A rod seal in an air cylinder sits in an open recess and needs something above it to keep it there. Measure from the floor of the pocket over the recess, downward, in mm.
- Recess: 12.0 in diameter, 1.5 deep to a shoulder, in hard-anodised aluminium.
- Seal: a 1/4 x 3/8 x 1/16 in U-cup below the shoulder. At 6.9 bar it pushes up with about 27 N.
- Rod: 6.33 in diameter, hardened and ground, sliding 4.22 through the middle. It is guided elsewhere and must run clear here, yet the seal must not squeeze out alongside it.
- Hardened steel feet slide across the recess at floor level, so nothing may stand proud.

It is fitted from above, once, before the rod goes in. We build 1,000 cylinders a year with one each.

A plain ring does this job. At 12.05 mm outside it presses into the 12.0 mm recess with 0.05 mm of interference, so it needs no thread or clip, and the seal's 27 N is a light load. It is 1.4 mm thick and, seated on the shoulder, stays 0.1 mm below the floor where the feet slide.

The press fit closes the 6.5 mm hole by about 0.02 mm, which leaves about 0.075 mm all round the rod: clear of it, but too narrow for the seal to squeeze into. I choose brass C360, which would not score the hardened rod if they did touch, and which turns cleanly. The ring is turned and bored on the bar, parted off and faced. Chamfers of 0.2 mm on every edge start the press fit and make both faces alike, so it cannot go in upside down.

The part in build123d (millimetres):

```python
"""Seal retainer. Pressed in over the rod seal, and shut in by the feet above it; alike on both faces.

z = 0 is the face on the shoulder, 1.5 below the pocket's floor; z runs up.
"""

from build123d import *

EDGE = 0.2
RETAINER_SEAT_D = 12
RETAINER_D = RETAINER_SEAT_D + 0.05  # a press fit
RETAINER_T = 1.4
ROD_HOLE = 6.5  # clear of the rod, which carries no side load here

with BuildPart() as retainer:
    with BuildSketch():
        Circle(RETAINER_D / 2)
        Circle(ROD_HOLE / 2, mode=Mode.SUBTRACT)
    extrude(amount=RETAINER_T)
    chamfer(retainer.edges().filter_by(GeomType.CIRCLE), EDGE)

result = retainer.part
```
